- This part absorbs machine noise on its way out through the air intake of a generator set. It is fixed to the underside of a sloping hood of 1.5 mm sheet steel.
- The underside is flat, rises at 45° away from the rear wall, and is about 212 mm long up the slope. Cheeks close the hood 548 mm to each side of its centre.
- At the foot of the slope the sheet bends down into a riveted flange, which must stay clear.
- The slope starts at the wall's inner face. A cabinet stands 168 mm behind that face, measured level. It covers only the last 143 mm of the hood's width, at one end.
- Air from the hood below passes underneath: 1.2 m³/s, after 0.109 m² of intake holes. The edge that it comes over lies about 150 mm from the steel, square to the slope.
- Intake air of -15 to 40 °C.
- 750 a year are needed.

Sound leaving the machine meets the underside of the hood before it reaches the intake holes, so that face is covered with foam. A plain block is enough: 185 mm up the slope, 1,086 mm wide and 20 mm thick, sawn from slab and glued on.

The thickness is limited by the cabinet. The lining's upper corner lies (205 + 21.5) / √2 = 160 mm behind the wall, 8 mm short of the cabinet. At 50 mm thick the same corner would reach 181 mm and hit it.

The air also needs its way. Under 20 mm of foam about 130 mm stays open, or 0.14 m² over the hood's width, which is still more than the 0.109 m² of holes. Along the cabinet the air has to turn aside, but the other 953 mm of the width alone give 0.12 m².

The block starts 20 mm up the slope, clear of the bend and the rivets. It stops 5 mm short of each cheek, so a saw's tolerance is good enough.

The part in CadQuery (millimetres):

```python
"""Hood lining. Lies under the hood's sloping sheet.

x runs up the slope from its foot at the wall; z = 0 is the sheet's upper face.
"""

import cadquery as cq

THIN = 1.5
RELIEF = 5
HOOD_HALF = 548
HOOD_LINING_T = 20

x = (20, 205)
y_half = HOOD_HALF - RELIEF

result = (
    cq.Workplane("XY", origin=(x[0], 0, -THIN - HOOD_LINING_T))
    .box(x[1] - x[0], 2 * y_half, HOOD_LINING_T, centered=(False, True, False))
)
```
